This block closes the lower end of a lift housing, where a round post slides out towards a probe. Positions are from the post's axis; heights are from the housing's lower end.

- Housing: a channel with its web's inner face 44 mm in front of the axis and its side walls 29 mm to each side. A cover lies 20 mm behind.
- The web offers M5 clearance holes at ±21 mm and 4.02 mm reamed holes at ±10 mm, all 5 mm up.
- Post: 19.95 mm diameter. The lift's rail guides it; the block must not.
- A rubber wiper, 20 x 28 x 5, keeps dust out from below.
- The slider comes to rest 13 mm up, on a buffer ring 22 x 32 x 3, pushing down with up to 430 N.
- An M8 inductive switch reaches through the cover, 15 mm to the right and 15 mm up. Metal close to it can trip it.

Two are needed a year.

With the slider stopping at 13 mm on a 3 mm ring, the block is 10 mm high. I mill it from 6061-T6 and anodise it. It measures 57 x 63.5 mm, which leaves 0.5 mm to each side wall and to the cover. The web alone locates it: two dowels set its place and two M5 screws hold it, all at mid-height.

The post passes through a 21 mm hole with about 0.5 mm clearance all round, so the block cannot fight the rail. A 28 mm seat, 5 mm deep from below, takes the wiper. Both bores have a lead-in.

The switch's lower edge would be only 1 mm above the block. A pocket 7 mm deep in that rear corner puts the metal 8 mm below it. The pocket leaves a 3 mm floor and stops 1.5 mm short of the wiper's seat, which is the block's thinnest wall.

CAD program (build123d, mm):

```python
"""Foot block."""

from collections import namedtuple
from math import radians, tan
from build123d import *

Y = Vector(0, 1, 0)
Z = Vector(0, 0, 1)
CUT = Mode.SUBTRACT
PITCH = {3: 0.5, 4: 0.7, 5: 0.8, 6: 1, 8: 1.25, 10: 1.5}
DRILL_POINT = 140
DOWEL_TIGHT = 3.97
Bore = namedtuple("Bore", "at along d depth pitch head sink ream", defaults=(0, 0, 0, False))
Bore.__doc__ = "A hole from its mouth: pitch if tapped, head and sink if counterbored (no sink: countersunk)."


def holes(points, along, d, depth, **more):
    return [Bore(Vector(p), Vector(along), d, depth, **more) for p in points]


def tapped(points, along, size, depth, pitch=None):
    return holes(points, along, size, depth, pitch=pitch or PITCH[size])


def row(count, pitch):
    return [(k - (count - 1) / 2) * pitch for k in range(count)]


LEAD_IN = 0.5
LIFT_W = 70
LIFT_T = 6
LIFT_AXIS = 50
LIFT_WEB = LIFT_T - LIFT_AXIS
LIFT_REAR = LIFT_W - LIFT_AXIS
INSET_PLAY = 0.5
INSET_W, INSET_SPAN = LIFT_W - 2 * (LIFT_T + INSET_PLAY), (LIFT_WEB, LIFT_REAR - INSET_PLAY)  # dowelled to the housing's web, clear of its side walls and the cover
INSET_SCREWS, INSET_DOWELS = row(2, 42), row(2, 20)
HEAD_BLOCK_H = 16
FOOT_BLOCK_H = 10
QUILL_WAY, WIPER_D, WIPER_T = 21, 28, 5  # the rail alone guides the post
SWITCH_ROOM, SWITCH_ROOM_DEEP, SWITCH_ROOM_ENDS = 20, 7, [(x, INSET_SPAN[1]) for x in (16.5, INSET_W / 2)]  # keeps the foot block out of the lower switch's field
HEAD_BLOCK_HOLES, FOOT_BLOCK_HOLES = (
    tapped([(x, LIFT_WEB, high / 2) for x in INSET_SCREWS], Y, 5, 11.5) + holes([(x, LIFT_WEB, high / 2) for x in INSET_DOWELS], Y, DOWEL_TIGHT, 7, ream=True) for high in (HEAD_BLOCK_H, FOOT_BLOCK_H)
)


def at(point, z=Z, x=None):
    return Plane(Vector(point), x_dir=x, z_dir=z).location


def block(xs, ys, zs, mode=Mode.ADD):
    with Locations([(sum(xs) / 2, sum(ys) / 2, sum(zs) / 2)]):
        Box(*(abs(b - a) for a, b in (xs, ys, zs)), mode=mode)


def about(size, middle=0):
    return middle - size / 2, middle + size / 2


def rod(d, length, start=(0, 0, 0), along=Z, mode=Mode.ADD):
    with Locations(at(start, along)):
        Cylinder(d / 2, length, align=(Align.CENTER, Align.CENTER, Align.MIN), mode=mode)


def cone(d0, d1, length, start, along, mode=CUT):
    with Locations(at(start, along)):
        Cone(d0 / 2, d1 / 2, length, align=(Align.CENTER, Align.CENTER, Align.MIN), mode=mode)


def seat(d, depth, mouth, along):
    """A round seat with its lead-in."""
    rod(d, depth, mouth, along, CUT)
    cone(d + 2 * LEAD_IN, d, LEAD_IN, mouth, along)


def pilot(hole):
    """Diameter and depth of the drill that opens a hole."""
    if hole.pitch:
        return round(hole.d - hole.pitch + 0.01, 1), hole.depth + 3 * hole.pitch
    return (round(hole.d - 0.2, 1), hole.depth + 1) if hole.ream else (hole.d, hole.depth)


def drill(bores):
    tools = []
    for hole in bores:
        mouth, (d, depth) = Plane(hole.at, z_dir=hole.along), pilot(hole)
        section = [(0, 0), (max(hole.head, hole.d) / 2, 0)]
        if hole.head:
            section += [(hole.head / 2, hole.sink), (hole.d / 2, hole.sink)] if hole.sink else [(hole.d / 2, (hole.head - hole.d) / 2)]
        section += [(hole.d / 2, hole.depth)] + [(d / 2, hole.depth), (d / 2, depth)] * (d < hole.d) + [(0, depth + d / 2 / tan(radians(DRILL_POINT / 2)))]
        tools.append(Solid.revolve(Face(Wire.make_polygon([mouth.from_local_coords((r, 0, z)) for r, z in section])), 360, Axis(hole.at, hole.along)))
    add(tools, mode=CUT)


with BuildPart() as foot:
    block(about(INSET_W), INSET_SPAN, (0, FOOT_BLOCK_H))
    seat(QUILL_WAY, FOOT_BLOCK_H, (0, 0, FOOT_BLOCK_H), -Z)
    seat(WIPER_D, WIPER_T, (0, 0, 0), Z)
    with BuildSketch(Plane.XY.offset(FOOT_BLOCK_H)):
        SlotCenterPoint(*SWITCH_ROOM_ENDS[::-1], SWITCH_ROOM)
    extrude(amount=-SWITCH_ROOM_DEEP, mode=CUT)
    drill(FOOT_BLOCK_HOLES)

result = foot.part
```
